Four 12 mm hoses join a flat gripper body here, through bought fittings with G1/4 studs 5.5 mm long and rings 20.5 mm across. The body's end is 130×16 mm (y from mid-width, z from its suction face, below which nothing may project), with air channels 14.7×7.2 mm at y=±10.35 and ±27.55, z=9.4, and 3.3 mm screw channels for 4.2 mm tapping screws at y=±56, z=8; a 3 mm cellular rubber seal goes between. Vacuum reaches 95%, the robot's flange can push 1,400 N away from the body on anything above z=16, height is limited to z=24, and 300 are made yearly.

The fittings are wider than the body is thick, so the ports sit in round bosses of 10.5 mm radius at z = 10.3. The rings then stay just above the suction face, and the bosses end at z = 20.8. A pitch of 21.5 mm leaves 1 mm between rings.

The plate is 12.5 mm thick: 7.6 mm of thread, then passages of 12.3 × 4.8 mm that lead across to the channels. The passages leave through spigots that enter the channels by 2 mm with 0.3 mm play. Round the spigots a 2 mm pocket squeezes the seal by a third.

The screw heads sink into counterbores. If the flange pushes on the bosses alone, each screw pulls about 1,400 × 18.4 / 8 / 2 = 1,600 N, which needs a test.

It is milled from 6061-T6 bar, as 300 a year don't pay for a casting die. The valleys between bosses have 2.5 mm radii for a 4 mm cutter.

CAD program (CadQuery, mm):

```python
"""Port cover. X is the brief's y, Y is its z from the suction face, and Z points away from the body, with 0 at the outer face."""

import cadquery as cq

WIDTH = 130
THICK = 16
OVER_BOSSES = 31.3
LIP_R = 1.5
COVER_CORNER_R, COVER_EDGE_R = 3, 1  # the back corners stand a little proud of the body's; the outer rim is rounded
PORT_COVER_T = 12.5
WALL = 1.8
ZONES = 4
PAD_T = 10
FILM_T = 0.5  # adhesive film that holds the foam pad (PAD_T) under the suction face; OVER_BOSSES includes both
PANEL_T = 2
CHAMBER_H = 2
CHAMBER_Z = PANEL_T + CHAMBER_H
PORT_PITCH, BOSS_R = 21.5, 10.5
BOSS_ROOT_R = 2.5  # room for a 4 mm cutter at the foot of each boss
PORT_Z = OVER_BOSSES - PAD_T - FILM_T - BOSS_R
PORT_YS = [(k - (ZONES - 1) / 2) * PORT_PITCH for k in range(ZONES)]
PORTS = [(y, PORT_Z) for y in PORT_YS]
G14 = 13.157
G14_DRILL = 11.8
PORT_THREAD_L, PORT_DRILL_L = 7.6, 9.7
LEAD_IN = 0.3
SPINE_W = 6  # the body's middle web, between the two inner channels
BACK_WALL, WEB = 3, 2.5  # their ends are the cover seals' lands: toward the back, and between two zones
CHANNEL_Z0, CHANNEL_Z1, CHANNEL_R = CHAMBER_Z + WALL, THICK - BACK_WALL, 1.5
CHANNEL_W, CHANNEL_H, CHANNEL_Z = 14.7, CHANNEL_Z1 - CHANNEL_Z0, (CHANNEL_Z0 + CHANNEL_Z1) / 2
WEB_Y = SPINE_W / 2 + CHANNEL_W + WEB / 2
CHANNEL_YS = [s * WEB_Y + side * (WEB + CHANNEL_W) / 2 for s in (-1, 1) for side in (-1, 1)]
CHANNELS = [(y, CHANNEL_Z) for y in CHANNEL_YS]
COVER_SCREW_Y, COVER_SCREW_Z = 56, 8
COVER_SCREWS = [(s * COVER_SCREW_Y, COVER_SCREW_Z) for s in (-1, 1)]
ST_CLEAR = 4.8
ST_HEAD_H = 3.5
COUNTERBORE_D = 10
COUNTERBORE_EDGE = 0.5
SPIGOT_H, SPIGOT_PLAY = 2, 0.3
SPIGOT_L, SPIGOT_W, SPIGOT_R = CHANNEL_W - 2 * SPIGOT_PLAY, CHANNEL_H - 2 * SPIGOT_PLAY, CHANNEL_R - SPIGOT_PLAY
POCKET_MARGIN, POCKET_DEPTH = 2.5, 2  # round the row of spigots
SPIGOT_WALL = 0.9  # round the air passage in each of the port cover's spigots
PASSAGE_L, PASSAGE_W = SPIGOT_L - 2 * SPIGOT_WALL, SPIGOT_W - 2 * SPIGOT_WALL


def blade(back_r, thickness):
    """The blade seen from its end: nearly square on the suction side, round on the back."""
    return (
        cq.Workplane("XY")
        .center(0, THICK / 2)
        .rect(WIDTH, THICK)
        .extrude(-thickness)
        .edges("|Z and >Y")
        .fillet(back_r)
        .edges("|Z and <Y")
        .fillet(LIP_R)
    )


def port_cover_blank(thickness):
    """The blade's outline with a round boss over each port."""
    below_ports = cq.Workplane("XY", origin=(0, PORT_Z - BOSS_R, 0)).rect(WIDTH, 2 * BOSS_R).extrude(-thickness)
    bosses = cq.Workplane("XY").pushPoints(PORTS).circle(BOSS_R).extrude(-thickness).cut(below_ports)
    return (
        blade(COVER_CORNER_R, thickness)
        .union(bosses)
        .edges("|Z")
        .filter(lambda e: abs(e.Center().y - THICK) < 1e-3 and abs(e.Center().x) < PORT_YS[-1] + BOSS_R)
        .fillet(BOSS_ROOT_R)
    )


def round_the_spigots(margin):
    """The pocket for the seal."""
    return (
        cq.Workplane("XY", origin=(0, CHANNEL_Z, -PORT_COVER_T))
        .rect(2 * (CHANNEL_YS[-1] + margin) + SPIGOT_L, SPIGOT_W + 2 * margin)
        .extrude(POCKET_DEPTH)
        .edges("|Z")
        .fillet(SPIGOT_R + margin)
    )


spigots = (
    cq.Workplane("XY", origin=(0, 0, POCKET_DEPTH - PORT_COVER_T))
    .pushPoints(CHANNELS)
    .rect(SPIGOT_L, SPIGOT_W)
    .extrude(-POCKET_DEPTH - SPIGOT_H)
    .edges("|Z")
    .fillet(SPIGOT_R)
    .faces("<Z")
    .edges()
    .chamfer(LEAD_IN)
)

# The cover before its ports are cut. Z = 0 is the outer face; lands, pocket and spigots lie below.
plate = (
    port_cover_blank(PORT_COVER_T)
    .faces(">Z")
    .edges()
    .fillet(COVER_EDGE_R)
    .faces(">Z")
    .workplane(origin=(0, 0, 0))
    .pushPoints(COVER_SCREWS)
    .cboreHole(ST_CLEAR, COUNTERBORE_D, ST_HEAD_H)
    .faces(">Z")
    .edges("%CIRCLE")
    .filter(lambda e: e.IsClosed())
    .chamfer(COUNTERBORE_EDGE)
    .cut(round_the_spigots(POCKET_MARGIN))
    .union(spigots)
)

# air passages, from behind each thread through its spigot
passages = (
    cq.Workplane("XY", origin=(0, 0, -PORT_THREAD_L))
    .pushPoints(CHANNELS)
    .slot2D(PASSAGE_L, PASSAGE_W)
    .extrude(PORT_THREAD_L - PORT_COVER_T - SPIGOT_H)
)

cover = (
    plate.faces(">Z")
    .workplane(origin=(0, 0, 0))
    .pushPoints(PORTS)  # G1/4, ISO 228-1
    .cskHole(G14, G14 + 2 * LEAD_IN, 90, PORT_THREAD_L)
    .faces(">Z")
    .workplane(origin=(0, 0, 0))
    .pushPoints(PORTS)
    .hole(G14_DRILL, PORT_DRILL_L)
    .cut(passages)
)

result = cover
```
